Above the cutter of a one-hand router sit a fan, a spindle lock and the motor's lower end. This part closes them in at the front and stops fingers from sliding down to the cutter. Datum: the top of the metal deck that it stands on, and the spindle's axis.

- Deck: 4 mm thick, front edge 28.3 mm ahead of the axis. Two 2.9 mm screws come up through it, 18.9 mm ahead and 8.5 mm to each side, and reach 9 mm above it. The fan blows out through three openings in the deck: one 18.5 to 25.5 mm ahead, reaching 4.3 mm to each side, and two 15.2 to 19.8 mm ahead, 13 to 17.3 mm out at each side.
- Lock grip: a curved band, outside 23.5 mm ahead and 26.3 mm to each side. It spans heights 16 to 27.7 mm at the sides and 19.3 to 27.7 mm in front, starts 5 mm behind the axis and slides 2.5 mm forward.
- Housing: lower edge 31.2 mm up in front; side edges 16.4 mm behind the axis, from 16.2 mm up.
- Metal frame below these side edges: its front edge leans from 14 mm behind the axis at the deck to 16 mm behind it at a height of 16 mm.
- Motor posts inside reach 22 mm to each side.
- A hand may press down with 100 N.
- Wood dust.
- 50,000 a year.

This is a curved shell with a window, a ledge and two screw bosses, so it is injection moulded in PA6-GF30. A side core forms the window.

The wall follows the lock grip's curve and averages 2 mm, which keeps its inside clear of the posts at 22 mm. It rises 30.7 mm in front and stops 0.5 mm short of the housing. Its rear edge stops 0.2 to 0.3 mm short of the metal frame.

The window leaves 0.25 mm above and below the band, and is open forward so that the band can slide out 2.5 mm. The band's lower edge steps up 6 to 9 mm ahead of the axis, but the window's does so only further forward, to let the band slide. At rest this leaves a gap up to 3.55 mm high under the band at each side, and wood dust can enter there. To close it, the lock grip must change: seen from the front, its lower edge must step up beside the window's step, from 16 mm high at 21.6 mm to each side to 19.3 mm high at 21.3 mm. That leaves 0.3 mm beside the step, and the band still slides straight out. Above the window a hoop joins the two sides, 2.7 mm high in front and 1.9 mm at its ends.

At the foot a ledge stands out about 6 mm and is 5 mm high. A finger that slips down the nose meets it before it reaches the deck's edge. The ledge is hollow, with 2 mm walls (1.5 mm at its two slanted ends), and its rim rests on the deck, so a hand's 100 N goes into metal and not into the screws.

Two 5.8 mm bosses with 2.3 mm pilot holes, 9.6 mm deep, take the 9 mm of screw. They stand between the deck's air openings, which the hollow ledge leaves free.

The part in CadQuery (millimetres):

```python
"""Nose cover. The origin lies on the spindle's axis, 57 mm under the deck's top; x points ahead and z up."""

import math
import cadquery as cq

DECK_TOP = 57
FRAME_TOP = 73
COVER_SCREWS = [(18.9, -8.5), (18.9, 8.5)]
COVER_NOSE, COVER_HALF, COVER_R, COVER_WALL, LEDGE_W, LEDGE_TOP = 23.5, 26.3, 25, 2, 6, 62
COVER_EDGE = [(-13.8, DECK_TOP), (-15.7, FRAME_TOP), (-15.9, 84), (-13, 86), (3, 87.7), (40, 87.7)]
BAND_BACK, BAND_Z, BAND_STEP, BAND_TOP = -5, 73, 76.3, 84.7
PILOT_D = 2.3


def post(z, at, d, depth, draft):
    """A round boss raised from a level, or sunk under it; it narrows by the draft."""
    tip = d / 2 - abs(depth) * math.tan(math.radians(draft))
    way = cq.Vector(0, 0, math.copysign(1, depth))
    return cq.Workplane(obj=cq.Solid.makeCone(d / 2, tip, abs(depth), cq.Vector(*at, z), way))


def outline(z, inset, back):
    """A plan with the curve of the nose cover; back has the corners of one side, from the rear."""
    half, r, front = COVER_HALF - inset, COVER_R - inset, COVER_NOSE - inset
    plan = cq.Workplane("XY", origin=(0, 0, z)).moveTo(back[0][0], -back[0][1])
    for x, y in back[1:]:
        plan = plan.lineTo(x, -y)
    plan = (
        plan.lineTo(front - r, -half)
        .tangentArcPoint((r, r))
        .lineTo(front, half - r)
        .tangentArcPoint((-r, r))
    )
    for x, y in back[::-1]:
        plan = plan.lineTo(x, y)
    return plan.close()


def nose_outline(z, inset, back):
    """The plan of the nose cover and of what follows its curve."""
    return outline(z, inset, [(back, COVER_HALF - inset)])


ceiling = LEDGE_TOP - COVER_WALL
ledge_end = -6 - 8 / 7  # where the slanted end of the ledge meets its side

# ledge
body = (
    outline(
        DECK_TOP,
        -LEDGE_W,
        [(-20, COVER_HALF), (-14, COVER_HALF), (ledge_end, COVER_HALF + LEDGE_W)],
    )
    .extrude(LEDGE_TOP - DECK_TOP, taper=3)
    .faces(">Z")
    .edges()
    .chamfer(0.8)
)

# wall of the nose
body = body.union(nose_outline(ceiling, -0.3, -20).extrude(30, taper=0.7))

# hollow under the ledge: the wide front and the narrower rear
inner = COVER_HALF - COVER_WALL
hollow = outline(
    DECK_TOP,
    COVER_WALL - LEDGE_W,
    [(-22, inner - 7), (ledge_end, inner + LEDGE_W)],
).extrude(ceiling - DECK_TOP, taper=3)
rear = (
    cq.Workplane("XY", origin=(-11, 0, DECK_TOP))
    .rect(22, 2 * inner)
    .extrude(ceiling - DECK_TOP, taper=3)
)
body = body.cut(hollow.union(rear))

# hollow of the nose, narrowing downwards
core = (
    nose_outline(0, COVER_WALL - 0.3, -22)
    .extrude(30, taper=0.7)
    .rotate((0, 0, 0), (1, 0, 0), 180)
    .translate((0, 0, ceiling + 30))
)
body = body.cut(core)

# screw posts
for at in COVER_SCREWS:
    for depth in (6.6, COVER_WALL + DECK_TOP - LEDGE_TOP):
        body = body.union(post(ceiling, at, 5.8, depth, 1))
pilots = (
    cq.Workplane("XY", origin=(0, 0, DECK_TOP))
    .pushPoints(COVER_SCREWS)
    .circle(PILOT_D / 2)
    .extrude(9.6)
)
body = body.cut(pilots)

# rear edge and top
profile = cq.Workplane("XZ").polyline([*COVER_EDGE, (40, DECK_TOP)]).close().extrude(40, both=True)
body = body.intersect(profile)

# window
low, step, top = BAND_Z - 0.25, BAND_STEP - 0.25, BAND_TOP + 0.25
half = [(21, step), (21.3, low), (30, low), (30, top)]
window = (
    cq.Workplane("YZ", origin=(BAND_BACK - 0.25, 0, 0))
    .polyline(half + [(-y, z) for y, z in half[::-1]])
    .close()
    .extrude(60)
)

result = body.cut(window)
```
